Both hands reach into a dry-gas shield through an opening in its front wall, 427 mm wide and 122 mm high from the bench up, and this piece covers it so that little gas escapes while they work. It hangs on the wall's outer face, where at least 30 mm are free above and beside the opening; it must give way to a gloved hand anywhere, fall back by itself and not drag on the bench, and 40 are needed a year.

A rigid door would stay open as long as a hand is inside, so the cover is a curtain that opens only where it is pushed. It is PET film, 0.5 mm thick: soft enough to give way, stiff enough to spring back flat.

It is 423 mm wide and ends 2 mm inside the opening at each side; at the top it overlaps the wall by 8 mm. Its lower edge hangs 2 mm above the bench, so it doesn't drag.

Five slits, 1.2 mm wide, divide it into six strips of about 70 mm. A hand parts one or two, and the others stay shut. The slits end 16 mm below the top edge. Of that uncut band, 8 mm are bonded to the wall above the opening and 8 mm hang free as a common hinge, so no slit ends at the bond and starts to peel it. The film is cut by laser from sheet.

The film doesn't overlap the wall at the sides, because the two end strips have to give way too. With 8 mm of overlap there, the wall's outer face would stop them from swinging in, and a strip that is forced through would catch behind the wall and not fall back. The price is a gap of 2 mm at each side, 480 mm² for both. With the slits and the gap over the bench, about 2000 mm² stay open, 4% of the opening.

The tape along the film's top edge is 443 mm long. Its designer is asked to shorten it to 423 mm, so that its ends don't stick out past the film.

The part in OpenSCAD (millimetres):

```openscad
// Front flap, drawn lying flat: y is the height above the bench, and z = 0 lies on the wall's outer face.
//
// The opening runs from x = -197 to x = 230.

$fn = 96;

FILM = 0.5;
FLAP_X = [-195, 228];  // 2 clear of the opening's sides, so that the end strips swing in and fall back
FLAP_Z = [2, 130];
FLAP_LAP = 8;
FLAP_STRIPS = 6;
eps = 0.01;

// A box between the limits x, y and z.
module block(x, y, z) {
    translate([min(x), min(y), min(z)])
        cube([max(x) - min(x), max(y) - min(y), max(z) - min(z)]);
}

width = FLAP_X[1] - FLAP_X[0];

difference() {
    block(FLAP_X, FLAP_Z, [0, FILM]);
    for (k = [1 : FLAP_STRIPS - 1]) {
        x = FLAP_X[0] + k * width / FLAP_STRIPS;
        block([x - 0.6, x + 0.6], [0, FLAP_Z[1] - 2 * FLAP_LAP], [-eps, FILM + eps]);
    }
}
```
